- Job: the common connecting plate of a small robot arm kit. It joins hinge arms, horns and decks, and also serves as foot and gripping pad.
- Datum: centre of the front face, z = 0, z toward the back.
- Front: a 16 mm horn. Four M2 screws come from it on a 12 mm circle at 45° and enter 4.2 mm. An M3 × 8 screw (head 5 × 1.7 mm) goes in from the back and must stand 6.8 mm out of the front.
- Edges at x = ±13: each frame has two keys, 5.4 mm thick, centred on z = 3. They start 3.5 mm either side of the centre line, reach 2.5 mm inward and taper 3°. A 2.6 × 10 screw runs between them.
- M2 screws on a 20 mm square. A nut insert enters from the back: four 3.68 mm pegs down to z = 2, and two snap tabs at y = ±10.75 with barbs at z = 4.55.
- Load: 0.66 N m about x.
- 42,000 a year.

The plate has to take screws from the front, the back and two edges, and 42,000 a year justify a mould with side cores. I choose PA6-GF30, which is stiff and holds formed threads.

A thickness of 6 mm puts the edge screw in the middle, with at least 1.45 mm of resin on each side of its 2.1 mm pilot. The mould parts at half height. Four side cores form the two edge holes and the two notches for the insert's barbs.

The edge lugs match the keys' 3° taper and are 0.02 mm oversize per flank, so the edge screw draws the joint free of play. They have no draft, so the keys bear over their full thickness.

The M3 head sits on a 1.2 mm floor, which gives the 6.8 mm of screw beyond the front. The nut pegs stand on 2 mm floors. Pockets from the back thin the remaining solid areas.

CAD program (CadQuery, mm):

```python
"""Joint plate. Flower-shaped plate: the horn face is z = 0, the edge screws run along x."""

import math
import cadquery as cq

DRAFT = 0.6
LEAD_IN = 0.3
GRIP = 0.02  # a light press fit is this tight on each side
M2_PILOT = 1.6
M2_CLEAR = 2.1
EDGE_PILOT = 2.1
M3_CLEAR = 3.1
GRID = 10  # half the 20 x 20 screw square that all frame parts share
PLATE_T, PLATE_FLOOR, PLATE_EDGE, PLATE_CORE, LUG_W, LUG_END, BOSS_R = 6, 2, 13, 18.6, 7, 12.3, 2.7
NUT_D = 3.6
HORN_CIRCLE = 12
NUT_SEAT_D, HORN_SCREW_SEAT, LUG_POCKET, LUG_NOTCH = 5.6, 1.2, 10.9, (4.9, 2)
PRONG_TAPER = 3


def both_sides(half):
    """A list of corners above the x axis, closed by its mirror image."""
    return half + [(x, -y) for x, y in reversed(half)]


def square_of(half):
    return [(a * half, b * half) for a in (1, -1) for b in (1, -1)]


def lug_notch():
    """The notch in a side lug, open toward the horn face; across and up."""
    return (
        cq.Workplane("XZ", origin=(0, LUG_END, LUG_NOTCH[0] - PLATE_T / 2))
        .slot2D(PLATE_T, LUG_NOTCH[1], 90)
        .extrude(1.6, both=True)
    )


mid = PLATE_T / 2
flank = [(x, LUG_W / 2 + GRIP + (PLATE_EDGE - x) * math.tan(math.radians(PRONG_TAPER))) for x in (PLATE_CORE / 2 - 0.5, PLATE_EDGE - LEAD_IN)]
# without draft, so that a frame's keys bear on the whole flank
lug = (
    cq.Workplane("XY")
    .polyline(both_sides(flank + [(PLATE_EDGE, LUG_W / 2 - LEAD_IN)]))
    .close()
    .extrude(PLATE_T)
)
flower = (
    cq.Sketch()
    .rect(PLATE_CORE, PLATE_CORE)
    .rect(LUG_W, 2 * LUG_END)
    .push(square_of(GRID))
    .circle(BOSS_R)
    .reset()
    .clean()
    .vertices(">Y or <Y")
    .fillet(1.6)
    .reset()
)
plate = (
    cq.Workplane("XY", origin=(0, 0, mid))
    .placeSketch(flower)
    .extrude(mid, taper=DRAFT)
    .mirror("XY", (0, 0, mid), union=True)
    .union(lug)
    .union(lug.rotate((0, 0, 0), (0, 0, 1), 180))
)

# screw holes and nut seats
plate = (
    plate.faces(">Z")
    .workplane(origin=(0, 0, PLATE_T))
    .cboreHole(M3_CLEAR, NUT_SEAT_D, PLATE_T - HORN_SCREW_SEAT)
    .pushPoints(square_of(GRID))
    .cboreHole(M2_CLEAR, NUT_D, PLATE_T - PLATE_FLOOR)
    .polarArray(HORN_CIRCLE / 2, 90, 360, 2)
    .hole(M2_CLEAR)
    .polarArray(HORN_CIRCLE / 2, 45, 360, 4)
    .hole(M2_PILOT)
)

# pockets from the top
lug_pocket = cq.Sketch().rect(4.4, LUG_POCKET - 4.4).vertices().fillet(1).reset()
side_pocket = cq.Sketch().rect(8.2 - 6.3, 7 - 2.6).vertices().fillet(0.6).reset()
plate = (
    plate.pushPoints([(0, s * (4.4 + LUG_POCKET) / 2) for s in (1, -1)])
    .placeSketch(lug_pocket)
    .cutBlind(-(PLATE_T - PLATE_FLOOR + 0.6), taper=DRAFT)
    .rarray(6.3 + 8.2, 2.6 + 7, 2, 2)
    .placeSketch(side_pocket)
    .cutBlind(-(PLATE_T - PLATE_FLOOR), taper=DRAFT)
)

# recesses in the horn face
horn_slot = cq.Sketch().rect(4, 2).vertices().fillet(0.9).reset()
plate = (
    plate.faces("<Z")
    .workplane(origin=(0, 0, 0))
    .circle(8.2 / 2)
    .circle(5.2 / 2)  # the centre screw clamps through this land
    .cutBlind(-0.4)
    .pushPoints([(9, 0), (-9, 0)])
    .placeSketch(horn_slot)
    .cutBlind(-0.5)
)

edge_holes = cq.Workplane("YZ", origin=(0, 0, mid)).circle(EDGE_PILOT / 2).extrude(PLATE_EDGE, both=True)
notch = lug_notch()

result = plate.cut(edge_holes).cut(notch).cut(notch.mirror("XZ"))
```
